A small quadcopter stands on two of these, one under each side of its guard, so 600 a year. The foot's top bears on the flat underside of a guard strip nearly 6 mm wide. An M2 x 14 cap screw comes up from below, passes through the foot and the 1.6 mm strip, and enters a threaded post that takes up to 7 mm; its 3.8 mm head, 2 mm high, touches the floor. Give the screw at least 4 mm of thread.

Other fasteners hang 3.4 mm below the strip's underside and must stay well off the floor in a level landing. A firm landing puts 21 N along the foot. Floors may be gritty but dry.

The screw does the locating, so the foot is a plain sleeve, turned from 6061-T6 bar and black anodised.

Its length comes from the screw: 14 - 7.6 - 1.6 leaves 4.8 mm in the post, above the 4 mm asked. With the head, the strip then stands 9.6 mm off the floor, and the hanging fasteners clear it by about 6 mm.

The diameter is 4 mm, just over the screw's head, and stays within the strip. A 2.2 mm bore passes the screw freely. With 0.2 mm chamfers the end faces have π/4 × (3.6² - 2.2²) = 6.4 mm², so 21 N presses the strip with about 3 MPa.

The model, in CadQuery:

```python
"""Foot."""

import cadquery as cq

M2_CLEAR = 2.2
FOOT_D, FOOT_L = 4.0, 7.6  # one under each side post: at rest the craft leans on its nose
EDGE_BREAK = 0.2
diameter = FOOT_D
length = FOOT_L

tube = (
    cq.Workplane("XY")
    .circle(diameter / 2)
    .extrude(length)
    .edges("%CIRCLE")
    .chamfer(EDGE_BREAK)
    .faces(">Z")
    .workplane(origin=(0, 0, length))
    .hole(M2_CLEAR)
)

result = tube
```
